We need a cover for the service opening in the robot's shoulder. The casting is an upright drum 158 mm across. Its flat top lies 79 mm above the centre, with a 44 mm round edge, and a 154 mm barrel leaves one side, its axis through that centre, with a 22 mm blend where it meets the drum. A plane at 45° takes off the outer top corner, passing 4 mm from the drum's centre.

Use that plane as datum, z outward, y up the slope. The casting offers a flat rim, 8 mm wide at the sides and 11 mm at the upper and lower ends, and four M4 threads at (±54, 64) and (±54, -60), each in a 12 mm wide boss. A 1 mm rubber gasket lies on the rim and should end up 0.75 mm thick.

The cover should carry on the drum's outline, so that nothing catches a sleeve. The cable loop behind it needs at least 60 mm of depth in the middle. No screw head may stand out. It sees dust, splashes and the odd knock. We build 150 robots a year.

The outside is given by the drum, so the free choices are the wall, the screws and the process. A mould for 150 covers a year is hard to pay back, and this shape has deep wells at an angle to its skin. Nylon powder printing makes it without tools. The cover is then smoothed and painted.

The wall is 3 mm. The cover rises about 89 mm from the rim plane, which leaves some 86 mm inside for the cable loop.

Its underside starts at z 0.75, the squeezed gasket's height, and copies the casting's rim and bosses, so the rubber is backed all round. At the rim the material goes up to z 4, giving a 3.25 mm seat under each screw head.

Each screw stands in an 8 mm well inside a 12 mm wide column, so the wall round the well is 2 mm. The heads lie deep below the skin, and a long key reaches them straight from outside. Where the skin meets the slanted rim the edge is thin and wants care in handling.

CAD program (build123d, mm):

```python
"""Shoulder cover. Built on its rim, z outward."""

import math
from functools import cache
from types import SimpleNamespace as Sizes
from build123d import *

CLEAR = {3: 3.4, 4: 4.5, 5: 5.5, 6: 6.6, 8: 9, 10: 11}
COUNTERBORE = {3: 6, 4: 8, 5: 9.5, 6: 11}
PLAY = 0.05
CUT = Mode.SUBTRACT


def frame(origin, z, x):
    return Location(Plane(origin, x_dir=x, z_dir=z))


TABLE = 977
ADAPTER = Sizes(length=312, w=290, t=6, x=158, screw_x=126, screw_y=122)
J1_X = 112
SHOULDER_HEIGHT = 245


class Drive(Sizes):
    """One size of joint. z runs toward the output from the seat in the link that carries it."""

    def __init__(self, **sizes):
        super().__init__(**sizes)
        self.socket = self.d + 2 * PLAY
        self.sensor = self.spline + 4
        self.face = self.spline_top + self.lower + self.waist + self.upper  # the next link is screwed on here
        self.back = self.face + self.floor
        self.step = self.ring + self.screw + 1.5
        self.rear = -self.stack - 6  # end of the motor housing
        self.bell = self.rear - BEARING_WIDTH
        self.brake_end = self.bell - self.brake
        self.board = self.brake_end - SPACER
        self.board_top = self.board - BOARD_T
        self.bracket = self.board_top - SPACER  # the tail bracket's face
        self.tail = self.bracket - TAIL_T - 0.5
        self.nose = self.spline_top - 3
        self.track_from = self.nose - 5  # the inner seal runs from here to the nose
        self.sleeve = self.journal + 1
        self.sleeve_bore = self.journal - 2
        self.sleeve_fit, self.cam_fit = round(self.sleeve / 400, 2), round(self.shaft / 1200, 2)  # interferences in the torque sensor and the wave generator
        self.bore = self.sleeve + 1
        self.ring_d = self.shaft + 8  # of both encoder rings
        self.bell_circle = (self.motor + self.stator) / 4
        self.dowel_circle = (self.web / 2 + self.out_circle) / 2 - 1
        self.half = 180 / self.count
        self.plug_circle = self.board_d / 2 - 6
        self.board_bore = self.sleeve + 2


BEARING_WIDTH = 7
SPACER = 7
BOARD_T = 1.6
TAIL_T = 5
LARGE = Drive(name="Large", gear=32, ratio=160, d=142, circle=66, screw=5, count=12, flange=6, hat=3, ring=31, race=116, pitch=82, spline=110, spline_top=47, out_circle=50,
              seam=22, seat=18, lower=9, waist=5, upper=8, web=64, web_wall=3, floor=9, dowel=5, motor=100, stator=85, stack=30, rotor=56, shaft=40, bearing=52, track=38, seal=48,
              journal=30, tail_bearing=37, brake=16, brake_circle=37, board_d=86, lengths=(40, 20, 16), lead=6, watts=800, rated=280, peak=480)
AT_BASE = Pos(J1_X, 0, TABLE + ADAPTER.t)
AT_SHOULDER = AT_BASE * Pos(0, 0, SHOULDER_HEIGHT)
X, Y, Z = Vector(1, 0, 0), Vector(0, 1, 0), Vector(0, 0, 1)
J1 = Sizes(name="J1", drive=LARGE, at=AT_BASE * frame((0, 0, 100), Z, -X), on="cart", moves="shoulder", travel=360, speed=120)
J2 = Sizes(name="J2", drive=LARGE, at=AT_SHOULDER * frame((0, -98, 0), -Y, X), on="shoulder", moves="upper arm", travel=360, speed=120)


def cover_face(centre, out, tip, distance, slant):
    """The plane of a cover: its normal leans from out away from the egg's tip, and its y runs toward the tip."""
    normal = out * math.cos(math.radians(slant)) - tip * math.sin(math.radians(slant))
    return Plane(Vector(centre) + normal * distance, x_dir=tip.cross(out), z_dir=normal)


def paired(*spots):
    return [(side * u, v) for u, v in spots for side in ((1, -1) if u else (1,))]


RIM = 8
SQUEEZED = 0.75
COVER_WALL = 3
COVER_GRIP = 4
SHOULDER_COVER = Sizes(face=cover_face((0, 0, 0), Z, -Y, 4, 45), screw=4, screws=paired((54, 64), (54, -60)))


class Link:
    """A cast link: a body turned about its own axis through rows of (place, radius), with a barrel blended in toward each crossing joint."""

    def __init__(self, **sizes):
        self.__dict__.update(sizes)

    def seat(self, joint):
        return self.at.inverse() * joint.at


SHOULDER = Link(at=AT_SHOULDER, axis=Plane((0, 0, 0), x_dir=X, z_dir=-Z), rows=[(-79, 79), (122.5, 79)], ends=(44, 0), barrels=[(0, 77, 119.5)], blend=22, wall=4.5,
                takes=[(J2, 77)], rides=[(J1, 79)], covers=[SHOULDER_COVER])


def corners(points):
    """The corners of an outline; a third number chamfers its corner."""
    out = []
    for k, (a, b, *chamfered) in enumerate(points):
        if not chamfered:
            out.append((a, b))
            continue
        for other in (points[k - 1], points[(k + 1) % len(points)]):
            way = Vector(other[0] - a, other[1] - b).normalized() * chamfered[0]
            out.append((a + way.X, b + way.Y))
    return out


def half_section(points):
    """The sketch of a turned piece, from (radius, z) corners."""
    with BuildSketch(Plane.XZ) as sketch:
        Polygon(*corners(points), align=None)
    return sketch.sketch


def ring_section(inner, outer, z0, z1, edge=0):
    cut = (edge,) if edge else ()
    return [(inner / 2, z0, *cut), (outer / 2, z0, *cut), (outer / 2, z1, *cut), (inner / 2, z1, *cut)]


@cache
def turned(*points):
    with BuildPart() as piece:
        revolve(half_section(points))
    return piece.part


def cut_at(places, tool):
    add([p * tool for p in places], mode=CUT)


def drilled(places, d, depth):
    """Plain holes, down each place's -z."""
    cut_at(places, turned(*ring_section(0, d, -depth, 0)))


@cache
def skin(link, inset=0):
    """A link's outside with its covers on, or what lies inset under it."""
    rows = [(r - inset, z) for z, r in link.rows]
    (r0, z0), (r1, z1), (first, last) = rows[0], rows[-1], link.ends
    with BuildPart() as body:
        with BuildSketch(Plane.YZ):
            with BuildLine():
                if first < link.rows[0][1]:  # a drum with a rounded edge
                    FilletPolyline((0, z0 + inset), (r0, z0 + inset), (r1, z1), radius=first - inset)
                    Polyline((r1, z1), (0, z1), (0, z0 + inset))
                else:
                    RadiusArc((0, z0 - r0), rows[0], -r0)
                    Spline(*rows, tangents=[(0, 1), (0, 1) if last else Vector(rows[-1]) - Vector(rows[-2])])
                    RadiusArc(rows[-1], (0, z1 + r1), -r1) if last else Line(rows[-1], (0, z1))
                    Line((0, z1 + r1 * bool(last)), (0, z0 - r0))
            make_face()
        spindle = revolve(axis=Axis.Z, mode=Mode.PRIVATE)
        add(Rot(0, 0, 180) * spindle)
        for z, r, length in link.barrels:
            with BuildSketch(Plane((0, 0, z), x_dir=Z if z else -Z, z_dir=Y)):
                Circle(r - inset)
            extrude(amount=length)
            on_barrel = lambda p: abs(math.hypot(p.X, p.Z - z) - r + inset) < 0.01 and p.Y < length - 1
            fillet([e for e in body.edges() if e.geom_type != GeomType.LINE and on_barrel(e @ 0.3) and on_barrel(e @ 0.6)], link.blend + inset)
    return link.axis.location * body.part


def beyond(cover, height=0):
    """All that lies outside a cover's face."""
    return cover.face.offset(height).location * Solid.make_box(260, 400, 150, Plane((-130, -200, 0)))


def outline(link, cover, inset=0, height=0):
    """The egg in which a cover's face cuts the link, laid on z = 0."""
    cut = skin(link, inset).solid() & Face.make_rect(260, 400, cover.face.offset(height))
    return cover.face.offset(height).to_local_coords(cut.faces()[0])


def screw_bosses(cover):
    with BuildSketch() as bosses:
        for u, v in cover.screws:
            way = Vector(u, v / 2 if v > 0 else v).normalized()
            with Locations(Vector(u, v) + way * 10):
                SlotCenterToCenter(20, 2 * cover.screw + 4, rotation=math.degrees(math.atan2(way.Y, way.X)))
    return bosses.sketch


def window(link, cover):
    """The opening under a cover: a flat rim with a boss at each screw."""
    with BuildSketch() as opening:
        add(outline(link, cover, RIM))
        add(screw_bosses(cover), mode=CUT)
    return opening.sketch


link = SHOULDER
cover = SHOULDER_COVER

here = cover.face.location.inverse()
with BuildPart() as inside:
    add(here * (skin(link, COVER_WALL) & beyond(cover, COVER_GRIP)))
    extrude(screw_bosses(cover), 80, dir=Z, mode=CUT)
with BuildPart() as lid:
    add(here * (skin(link) & beyond(cover, SQUEEZED)))
    add(inside.part, mode=CUT)
    extrude(window(link, cover), COVER_GRIP + 0.5, dir=Z, mode=CUT)
    drilled([Pos(u, v, COVER_GRIP) for u, v in cover.screws], CLEAR[cover.screw], COVER_GRIP)
    drilled([Pos(u, v, 80) for u, v in cover.screws], COUNTERBORE[cover.screw], 80 - COVER_GRIP)

result = lid.part
```
